This upright plate holds one axle bearing of a rail vehicle and, on its inner side, an optical data link. Datum: the axle's centre; "inward" is toward the vehicle's middle.

- Stands on a deck 102.5 mm below the axle. The deck has M8 clearance holes 35 mm outward and 70 mm inward, and a 4 mm dowel 20 mm inward.
- Bearing 6205 (25 × 52 × 15 mm), flush with the plate's outer face and held against moving in.
- A corner post meets the plate's end 60 mm outward, with M6 screws 62.5 mm below and 7.5 mm above the axle.
- Data link: 0.28 kg, centred 55 mm inward and 47.5 mm up, with two M4 screws 56 mm apart, one above the other.
- Wheel load up to 1,000 N.
- 60 a year.

The bearing is 15 mm wide and needs a stop behind it, which sets the thickness: 19.05 mm plate leaves a 4 mm lip round a 46 mm hole. The same thickness leaves 5.5 mm on either side of the M8 threads in the bottom edge, so the plate stands on the deck without a separate foot.

The outline is laser-cut from 6061-T6. Only the bearing seat and the foot are milled, because those two surfaces fix the axle's height. The seat is 0.02 mm under the bearing's size, for a light press fit.

The body is 160 mm wide and 140 mm high. Over the inward half a lug rises to 188 mm to carry the data link, which costs only a longer cut and saves a bracket. An 8 mm radius eases the inner corner where the lug starts. The load is no concern: 1,000 N on 52 × 15 mm of seat is 1.3 MPa.

The model, in build123d:

```python
"""Link plate."""

from functools import cache
from build123d import *

X = (1, 0, 0)
Y = (0, 1, 0)
Z = (0, 0, 1)
NY = (0, -1, 0)
NZ = (0, 0, -1)
BOTH = (1, -1)
DOWN = (Align.CENTER, Align.CENTER, Align.MAX)
PL12 = 19.05
PITCH = {3: 0.5, 4: 0.7, 5: 0.8, 6: 1, 8: 1.25, 10: 1.5}
BEARINGS = {6205: (25, 52, 15, 33.6), 6004: (20, 42, 12, 27), 6002: (15, 32, 9, 20.4), 6805: (25, 37, 7, 28.8), 608: (8, 22, 7, 12.5)}  # bore, outside, width, inner ring
DOWEL_HOLE = (4.1, 8)
BEARING_PRESS = 0.02
RAIL_H = 65
DECK = 45
WHEEL_D = 165
AXLE_H = RAIL_H + WHEEL_D / 2 - DECK
AXLE_IN = 60
PLATE_T = PL12
WHEEL_PLATE = [(-AXLE_IN, 0, 0), (100, 0, 0), (100, 60), (40, 140), (-AXLE_IN, 140)]
PLATE_FEET = (-35, 70)
PLATE_DOWEL = 20
POST_BOLT_H = (40, 110)
DATA_LINK, DATA_LINK_SPOT = (60, 44, 70), (55, 150)
UNIT_TAB = 12


def at(origin, z=Z, x=None):
    """A place: its origin, and the ways in which its z and x point."""
    return Location(Plane(origin, x_dir=x or (Y if z[0] else X), z_dir=z))


def drill(points, way, d, depth):
    """Holes that open toward `way` at the points."""
    with Locations(*[at(p, way) for p in points]):
        Cylinder(d / 2, depth, align=DOWN, mode=Mode.SUBTRACT)


def tap(points, way, size, depth):
    """Blind threads, with the tap drill's hole three pitches deeper."""
    drill(points, way, size, depth)
    drill(points, way, round(size - PITCH[size] + 0.01, 1), depth + 3 * PITCH[size])


def seat(point, way, d, depth):
    """A bearing seat or pilot bore with its lead-in."""
    drill([point], way, d, depth)
    with Locations(at(point, way)):
        Cone(d / 2, d / 2 + 0.5, 0.5, align=DOWN, mode=Mode.SUBTRACT)


def on(points, z):
    return [(x, y, z) for x, y in points]


def unit_holes(size, spot):
    return [(spot[0], spot[1] + s * (size[1] + UNIT_TAB) / 2) for s in BOTH]


def outline(points, radius=0):
    """A polygon; a point's third number, or else the radius, rounds its corner."""
    turning = sum(a[0] * b[1] - a[1] * b[0] for a, b in zip(points, [*points[1:], points[0]]))
    with BuildSketch(mode=Mode.PRIVATE) as shape:
        Polygon(*[p[:2] for p in (points if turning > 0 else points[::-1])], align=None)
        for p in points:
            if r := (p[2] if len(p) > 2 else radius):
                fillet(shape.vertices().sort_by_distance((*p[:2], 0))[0], r)
    return shape.sketch


def bearing_plate(shape, feet, hand):
    """A plate that carries an axle's bearing; hand 1 has the middle of the vehicle toward +X."""
    with BuildPart() as plate:
        extrude(outline([(hand * p[0], *p[1:]) for p in shape], 3), amount=PLATE_T)
        seat((0, AXLE_H, PLATE_T), Z, BEARINGS[6205][1] - BEARING_PRESS, BEARINGS[6205][2])
        drill([(0, AXLE_H, PLATE_T)], Z, BEARINGS[6205][1] - 6, PLATE_T)
        tap([(hand * u, 0, PLATE_T / 2) for u in feet], NY, 8, 16)
        drill([(hand * PLATE_DOWEL, 0, PLATE_T / 2)], NY, *DOWEL_HOLE)
        tap([(-hand * AXLE_IN, h, PLATE_T / 2) for h in POST_BOLT_H], (-hand, 0, 0), 6, 12)
    return plate.part


@cache
def make_link_plate():
    """An axle's bearing plate with a lug for the data link. The origin lies on the deck, 102.5 mm below the axle's centre,
    in the face that carries the data link; +X points inward and +Y up."""
    u, h = DATA_LINK_SPOT
    shape = [*WHEEL_PLATE[:2], (WHEEL_PLATE[1][0], h + 38), (u - 36, h + 38), (u - 36, WHEEL_PLATE[3][1], 8), WHEEL_PLATE[4]]
    with BuildPart() as plate:
        add(bearing_plate(shape, PLATE_FEET, 1))
        tap(on(unit_holes(DATA_LINK, DATA_LINK_SPOT), 0), NZ, 4, 9)
    return plate.part


result = make_link_plate()
```
